- Job: the upright partition between the dry electrical bay and the pump bay of a benchtop etching machine.
- Datum: the front lower corner, on the floor of a groove 2 mm deep in the base. The groove is cut to suit the partition's thickness.
- A front wall meets it at 0 and a rear wall at 189 mm. The underside of the etchant tank is 170 mm above the datum.
- The pump's cable, 7.8 mm thick, passes through an M16 × 1.5 gland 39 mm from the front and 122 mm up.
- Load: at worst the whole bath, 271 N, from above.
- Environment: drips of ferric chloride on the pump side, mains wiring on the other. The neighbours are rigid PVC, and the joints must be tight.
- 60 a year.

The partition has to seal against PVC on all four edges, so it is PVC too, and can be welded and cemented. It is a plain rectangle, 189 × 170 mm, routed from 5 mm sheet. Its lower 2 mm stand in the base's groove, which places it for welding.

The only opening is the gland's. It is tapped M16 × 1.5 straight into the sheet, where 5 mm gives about three turns, so no loose nut is needed inside the crowded bay.

The bath's load is slight. 271 N on 189 × 5 mm is 0.3 MPa. As a pin-ended strip 170 mm high, with a modulus of 3,000 MPa, the plate would buckle at about 2,000 N, seven times the load. Ribs would add nothing.

CAD program (OpenSCAD, mm):

```openscad
// Bay side, drawn flat in the machine's coordinates: x runs to the rear, y up.
// Its front lower corner, the datum of the brief, lies at (91, 48).

$fn = 96;

WALL = 10;  // rigid PVC sheet
PANE = 8;
THIN = 5;
HOUSED = 2;
LARGE_GLAND = 16;
BASE_Z = 50;
SUMP_Z = 228;
BAY_Z = [BASE_Z - HOUSED, SUMP_Z - WALL];
BULKHEAD_Y = 83;
BAY_BACK_Y = 280;
PUMP_LEAD_AT = [130, 170];

// A rectangle between four edges.
module span(u0, u1, v0, v1) {
    translate([u0, v0]) square([u1 - u0, v1 - v0]);
}

linear_extrude(THIN)
    difference() {
        span(BULKHEAD_Y + PANE, BAY_BACK_Y, BAY_Z[0], BAY_Z[1]);
        translate(PUMP_LEAD_AT) circle(d = LARGE_GLAND);
    }
```
